- Carries the nozzle that guides a screwdriver's bit, at the lower end of the tool's backplate.
- Datum: the middle of three M3 threads in the backplate's lower edge, at X = −15, 0 and 15. The plate is 8 mm thick and 44 mm wide.
- The bit's axis is 38 mm in front of that row. The bit is 3 mm thick and must run freely in the nozzle, so the nozzle's place is adjusted to the bit at assembly.
- Nozzle: M10 x 1 stub 12 mm long, with a 15 mm shoulder below and a 5 mm thick nut above, 16 mm across flats. Its tip is 32 mm below the shoulder.
- A knock of 150 N on the tip from any side must leave no lasting bend.
- 1,000 a year; room for a screw feeder beside the tip is welcome.

The nozzle's stub sets the thickness: 12 mm less a 5 mm nut leaves room for 6 mm of plate and 1 mm of spare thread. I mill it from 6061 flat bar as one outline with four holes.

A broad root, 38 mm wide, takes the three screws. From it a tongue 18 mm wide runs forward to the nozzle, narrow so that the feeder can come close. The corners between are rounded 5.5 mm.

A 150 N knock from front or back acts 35 mm below the plate's middle and bends the tongue with 5.2 N m. Over 18 x 6 mm that is 5,250 / 108 = 49 MPa, far below the alloy's yield.

The screw holes are 3.4 mm for M3, so the foot can shift 0.2 mm each way. The bit centres the nozzle, and then the screws are tightened.

The model, in build123d:

```python
"""Foot. Z points up and the nozzle is towards -Y. The origin is the middle of the robot's tool flange, so the brief's datum is at (0, -37, -146)."""

from dataclasses import dataclass
from build123d import *

PITCH = {2: 0.4, 2.5: 0.45, 3: 0.5, 4: 0.7, 5: 0.8, 6: 1}
CLEAR = {2: 2.4, 2.5: 2.9, 3: 3.4, 4: 4.5, 5: 5.5, 6: 6.6}
PLATE_Y = -33
PLATE_THICK = 8
PLATE_FOOT = -146
PLATE_FRONT = PLATE_Y - PLATE_THICK
DRIVER_Y = -75
FOOT_THICK, FOOT_SCREWS = 6, (-15, 0, 15)


def outline(corners, plane=Plane.XZ):
    """A sketch through corners (u, v), (u, v, chamfer) or (u, v, 0, fillet radius)."""
    with BuildSketch(plane) as sketch:
        with BuildLine():
            Polyline([c[:2] for c in corners], close=True)
        make_face()
        for corner in corners:
            if len(corner) > 2:
                vertex = sketch.vertices().sort_by_distance((*corner[:2], 0))[0]
                fillet(vertex, corner[3]) if len(corner) > 3 else chamfer(vertex, corner[2])
    return sketch.sketch


@dataclass
class Holes:
    """Like holes; each place looks out of the work. Kinds: drill, flat (a counterbore), tap, ream."""
    kind: str
    d: float
    depth: float
    places: list
    through: bool = True
    sink: float = 0
    fine: float = 0

    @property
    def pitch(self):
        return self.fine or PITCH[self.d]

    @property
    def drill_d(self):
        return round(self.d - self.pitch, 2) if self.kind == "tap" else round(self.d - 0.2, 1) if self.kind == "ream" else self.d

    @property
    def drill_depth(self):
        return self.depth + (3 * self.pitch if self.kind == "tap" else 1 if self.kind == "ream" else 0)

    def cutter(self):
        r, core = self.d / 2, self.drill_d / 2
        mouth = [(0, 1), (self.sink / 2, 1), (self.sink / 2, 0), (r, r - self.sink / 2)] if self.sink else [(0, 0), (r, 0)]
        if self.through or self.kind == "flat":
            floor = [(0, -self.depth)]
        else:
            floor = [(core, -self.depth), (core, -self.drill_depth), (0, -self.drill_depth - 0.6 * core)]
        wire = Wire.make_polygon([(u, 0, v) for u, v in (*mouth, (r, -self.depth), *floor)])
        return Solid.revolve(Face(wire), 360, Axis.Z)


def drill(sets):
    """Cuts these holes in the part that is being built."""
    for holes in sets.values():
        cutter = holes.cutter()
        add([cutter.moved(place) for place in holes.places], mode=Mode.SUBTRACT)


def level(z):
    return Plane.XY.offset(z)


PLATE_MID = PLATE_Y - PLATE_THICK / 2


def foot_holes():
    return {"nozzle": Holes("drill", 10.1, FOOT_THICK, [Pos(0, DRIVER_Y, PLATE_FOOT)]),
            "foot screws": Holes("drill", CLEAR[3], FOOT_THICK, [Pos(x, PLATE_MID, PLATE_FOOT) for x in FOOT_SCREWS])}


def foot_sketch():
    side = [(19, PLATE_Y), (19, PLATE_FRONT - 2), (9, PLATE_FRONT - 2, 0, 5.5), (9, DRIVER_Y - 9, 0, 8)]
    return outline(side + [(-x, *rest) for x, *rest in reversed(side)], level(PLATE_FOOT))


with BuildPart() as part:
    extrude(foot_sketch(), FOOT_THICK, dir=(0, 0, -1))
    drill(foot_holes())

result = part.part
```
